Under each bearing cover of a worm gearbox we need a spacer that sets how far the cover goes in. It removes the end play of two taper roller bearings and centres the wheel on its worm.

The cover has a 78 mm flange, a 54 mm spigot and eight M4 screws on a 65 mm circle. It sits in a recess 79 mm across. The gap is measured on every gearbox and comes out between 0.41 and 0.85 mm, usually near 0.5 mm. The spacer must fill it evenly all round and carry the screws' clamping force. An O-ring on the spigot does the sealing. The edge is exposed to workshop air. Four go into each unit, 200 a year.

Every gap differs, so stocking ready thicknesses would mean many sizes or stacks. Instead one blank is cut by laser from 1 mm sheet, thicker than the widest gap, and ground on both faces to the measured size. It is drawn at the usual 0.5 mm.

Grinding would remove any plating, so the metal itself has to resist rust. Stainless 430 does, and it is magnetic, so a grinder's magnetic chuck holds the thin ring flat.

The ring is 77.6 mm outside and 54.4 mm inside: it stays within the flange and slips over the spigot. Eight 4.5 mm holes clear the screws, with at least 3 mm of metal beside each. A closed ring supports the flange all round, which loose pieces under the screws would not.

The part in build123d (millimetres):

```python
"""Taper shim."""

from build123d import *

CLEAR = {3: 3.4, 4: 4.5, 5: 5.5, 6: 6.6, 8: 9}
WHEEL_ROOM = 54
COVER_D = 78
COVER_PCD = 65
COVER_SCREWS = 8
COVER_SHIM = 0.5
SHIM_D, SHIM_BORE = COVER_D - 0.4, WHEEL_ROOM + 0.4

with BuildPart() as shim:
    with BuildSketch():
        Circle(SHIM_D / 2)
        Circle(SHIM_BORE / 2, mode=Mode.SUBTRACT)
        with PolarLocations(COVER_PCD / 2, COVER_SCREWS):
            Circle(CLEAR[4] / 2, mode=Mode.SUBTRACT)
    extrude(amount=COVER_SHIM)

result = shim.part
```
